At a joint of a robot's arm, this piece joins the drive's output to the end fitting of an arm tube whose axis runs 58 mm below the joint's; 120 are needed a year. From the joint's axis, with the tube running toward -x, the output is a 44.96 mm pilot, whose end stands 3 mm out of the drive's fixed housing and 2 mm above the fitting's flat, with a 16 mm cable bore, eight M5 threads on a 30 mm circle, the first 22.5 degrees from the x axis, and four 4 mm dowels on 32 mm, on the axes; the fitting's flat has M6 threads at x = -12 and -52, y = -48 and -68, 5 mm dowels 8 mm high at x = -12 and -52, y = -58, and a cable pocket, 24 mm along x and 30 mm along y, centred at x = -32, y = -58. It carries 145 N m, or 229 at peak, outdoors, and three leads up to 3 mm must pass from bore to pocket under a screwed-on cover.

The plate is an offset lever, so I mill it from 14 mm 7075 plate: a disc of 42 mm radius on the joint, and a foot over the tube's fitting.

At the joint a 56 mm pocket leaves a 6 mm web, which sinks the M5 heads under the cover. A 13 mm wide channel of the same 8 mm depth leads the three leads side by side to a 12 mm hole over the fitting's pocket. A 45 mm recess, 2 mm deep, centres the plate on the output, keeps it 1 mm off the drive's housing and leaves 4 mm of web under the M5 heads.

Beside the channel the foot keeps its full thickness, with the M6 heads sunk 7 mm. Its dowels stand 40 mm apart. If they took the peak alone, each would carry 229 / 0.040 = 5.7 kN, which presses 5 x 8 mm of plate with 143 MPa; the four M6 screws add friction. Three blind M3 threads hold the cover.

The model, in build123d:

```python
"""Link plate."""

import math
from build123d import *

def polar(r, angle):
    return r * math.cos(math.radians(angle)), r * math.sin(math.radians(angle))


def bolt_circle(d, count, start=0):
    return [polar(d / 2, start + 360 * k / count) for k in range(count)]


PITCH = {3: 0.5, 4: 0.7, 5: 0.8, 6: 1, 8: 1.25}
TAP_DRILL = {3: 2.5, 4: 3.3, 5: 4.2, 6: 5, 8: 6.8}
CLEAR = {3: 3.4, 4: 4.5, 5: 5.5, 6: 6.6, 8: 9}
HEAD_ROOM = {3: 6, 4: 8, 5: 9.5, 6: 11}
EDGE = 0.5  # lead-in on turned edges
ACTUATOR_BORE = 16
OUTPUT_D = 45
OUTPUT_RECESS = 2
OUTPUT_PCD = 30
OUTPUT_BOLTS = bolt_circle(OUTPUT_PCD, 8, 22.5)
DOWEL_PCD, DOWEL_PLAY = 32, 0.02  # the output's dowels carry what friction can't
OUTPUT_DOWELS = bolt_circle(DOWEL_PCD, 4)
TUBE_DROP = 58
PLUG_L = 62
PLUG_BOLTS, PLUG_CABLE, CABLE_WAY = [(u, v) for u in (12, 52) for v in (10, -10)], 32, 12  # along and across the tube
PLUG_DOWELS = (12, 52)
LINK_R = 42
LINK_T = 14
LINK_WEB = 6
LINK_COVER_SCREWS = [(0, 33), (28, -18), (-32, -70)]


def profile(*points, edge=EDGE):
    """Half section for a revolve about z, from (diameter, z) corners. Outer corners get a chamfer of edge, or of a third number."""
    at = [Vector(p[0] / 2, 0, p[1]) for p in points]
    sense = sum(a.cross(b).Y for a, b in zip(at, at[1:] + at[:1]))
    out = []
    for k, here in enumerate(at):
        before, after = at[k - 1] - here, at[(k + 1) % len(at)] - here
        square = abs(before.normalized().dot(after.normalized())) < 0.01
        size = points[k][2] if len(points[k]) > 2 else edge * (square and min(before.length, after.length) >= 2.5 * edge)
        if size and here.X and after.cross(before).Y * sense > 0:
            out += [here + before.normalized() * size, here + after.normalized() * size]
        else:
            out.append(here)
    return Face(Wire.make_polygon(out))


def top(points, z):
    """Places for holes that are drilled down from z."""
    return [Pos(x, y, z) for x, y in points]


def under(points, z):
    """Places for holes that are drilled up from z."""
    return [Pos(x, y, z) * Rot(180, 0, 0) for x, y in points]


def cut_holes(places, *points):
    tool = Solid.revolve(profile((0, 0), *points, edge=0), 360, Axis.Z)
    with Locations(*places):
        add(tool, mode=Mode.SUBTRACT)


def drill(places, d, depth, point=False):
    cut_holes(places, (d, 0), (d, -depth), (0, -depth - 0.3 * d * point))


def bore_seat(places, d, depth):
    """A bore with a lead-in."""
    cut_holes(places, (d + 2 * EDGE, 0), (d, -EDGE), (d, -depth), (0, -depth))


def counterbore(places, m, head, depth):
    cut_holes(places, (HEAD_ROOM[m], 0), (HEAD_ROOM[m], -head), (CLEAR[m], -head), (CLEAR[m], -depth), (0, -depth))


def tap_blind(places, m, depth):
    """A thread of that depth, over three pitches of tap drill."""
    core, end = TAP_DRILL[m], depth + 3 * PITCH[m]
    cut_holes(places, (m, 0), (m, -depth), (core, -depth), (core, -end), (0, -end - 0.3 * core))


LINK_PLUG_BOLTS = [(-u, v - TUBE_DROP) for u, v in PLUG_BOLTS]


def link_outline():
    """A disc on the joint's axis, with a foot over the tube plug; the tube runs toward -x."""
    with BuildSketch() as outline:
        Circle(LINK_R)
        Polygon((-30, -10), (-48, -TUBE_DROP + 20), (-PLUG_L, -TUBE_DROP + 20), (-PLUG_L, -TUBE_DROP - 20), (2, -TUBE_DROP - 20), (20, -20), align=None)
        fillet(outline.vertices().filter_by(lambda p: p.Y < -5), 7)
    return outline.sketch


with BuildPart() as plate:
    extrude(link_outline(), LINK_T)
    with BuildSketch(Plane.XY.offset(LINK_WEB)) as way:  # for the screw heads and the three leads
        Circle(28)
        SlotCenterPoint((-PLUG_CABLE / 2, -TUBE_DROP / 2), (0, 0), CABLE_WAY + 1)
    extrude(amount=LINK_T, mode=Mode.SUBTRACT)
    bore_seat(under([(0, 0)], 0), OUTPUT_D, OUTPUT_RECESS)
    drill(top([(0, 0)], LINK_WEB), ACTUATOR_BORE, LINK_WEB)
    drill(top([(-PLUG_CABLE, -TUBE_DROP)], LINK_WEB), CABLE_WAY, LINK_WEB)
    drill(top(OUTPUT_BOLTS, LINK_WEB), CLEAR[5], LINK_WEB)
    drill(top(OUTPUT_DOWELS, LINK_WEB), 4 + DOWEL_PLAY, LINK_WEB)
    drill(top([(-u, -TUBE_DROP) for u in PLUG_DOWELS], LINK_T), 5 + DOWEL_PLAY, LINK_T)
    counterbore(top(LINK_PLUG_BOLTS, LINK_T), 6, 7, LINK_T)
    tap_blind(top(LINK_COVER_SCREWS, LINK_T), 3, 6)

result = plate.part
```
